We need a shaft that carries a hand knob's turning through the back wall of a taping machine's base to a lead screw inside.

All distances are along the common axis, from the wall's outer face. Inside, the lead screw ends at 80 mm. Its end is 7.99 mm in diameter with a flat 0.5 mm deep, and a belt pulley on it leaves it bare from 96.8 mm onwards to its tip. The wall has an 18 mm hole. Outside, the knob's face must stand 2 mm clear of the wall. The knob has an 8 mm bore, 18 mm deep, and an M4 set screw 8 mm from its face.

The hand gives 1 N m at most, in both directions. The knob must come off, and the shaft must come off the screw, with a hexagon key. It is seen and touched, in a dry room. One per machine, 150 a year.

The job is a long coupling, so I make it one turned piece: a socket at one end and a stub at the other. Free-machining 303 stainless needs no coating on a part that hands touch.

The body is 16 mm in diameter. It passes the 18 mm hole with 1 mm all round, and leaves a 4 mm wall about the socket for an M4 set screw, which bears on the lead screw's flat. The body is 97 mm long, from 95 mm inside the wall to the knob's face, and so clears the pulley by 1.8 mm.

The socket is reamed to 8 mm and 16 mm deep. The screw enters 15 mm, so it never bottoms. The stub is 7.95 mm in diameter and 16 mm long, with a flat under the knob's set screw. 1 N m twists it with about 10 MPa.

The part in CadQuery (millimetres):

```python
"""Knob shaft.

z runs outward from the socket's mouth; the wall's outer face lies at z = 95.
BASE_FRONT, BASE_BACK, LEAD_END, KNOB_SHAFT_Y and KNOB_Y are counted outward
from the machine's own zero, which lies 160 inside that face.
"""

import math
import cadquery as cq

DRILL_POINT, LEAD_IN = 118, 0.5
FLAT = 0.5  # depth of the flat under a set screw
SLIP = 0.05
BASE_W = 300
BASE_FRONT = -140
BASE_BACK = BASE_FRONT + BASE_W
LEAD_END_D = 8
LEAD_END = 80
KNOB_SHAFT_Y = 65
KNOB_Y = BASE_BACK + 2
KNOB_SHAFT_D, KNOB_STUB, KNOB_SHAFT_SET = 16, 16, 7
EDGE = 0.5


def drill_point(d):
    return d / 2 / math.tan(math.radians(DRILL_POINT / 2))


length = KNOB_Y - KNOB_SHAFT_Y
end = length + KNOB_STUB
shaft_r = KNOB_SHAFT_D / 2
stub_r = (LEAD_END_D - SLIP) / 2

# Stepped round body, chamfered at both ends
shaft = (
    cq.Workplane("XZ")
    .polyline([
        (0, 0),
        (shaft_r - EDGE, 0),
        (shaft_r, EDGE),
        (shaft_r, length),
        (stub_r, length),
        (stub_r, end - EDGE),
        (stub_r - EDGE, end),
        (0, end),
    ])
    .close()
    .revolve(360, (0, 0, 0), (0, 1, 0))
)

# Reamed seat with a lead-in; the reamer stops short of the drill's point.
seat_r = LEAD_END_D / 2
seat_depth = LEAD_END - KNOB_SHAFT_Y + 1
ream_drill = LEAD_END_D - 0.2
drill_depth = seat_depth + 1
seat = (
    cq.Workplane("XZ")
    .polyline([
        (0, 0),
        (seat_r + LEAD_IN, 0),
        (seat_r, LEAD_IN),
        (seat_r, seat_depth),
        (ream_drill / 2, seat_depth),
        (ream_drill / 2, drill_depth),
        (0, drill_depth + drill_point(ream_drill)),
    ])
    .close()
    .revolve(360, (0, 0, 0), (0, 1, 0))
)
shaft = shaft.cut(seat)

# Set screw hole, from the seat out through the +y side
set_hole = (
    cq.Workplane("XZ", origin=(0, 0, KNOB_SHAFT_SET))
    .circle(4 / 2)
    .extrude(-KNOB_SHAFT_D)
)
shaft = shaft.cut(set_hole)

# A flat on the +y side of the stub
flat = (
    cq.Workplane("XY", origin=(0, LEAD_END_D / 2 - FLAT, length + 2))
    .box(LEAD_END_D, LEAD_END_D, KNOB_STUB, centered=(True, False, False))
)
shaft = shaft.cut(flat)

result = shaft
```
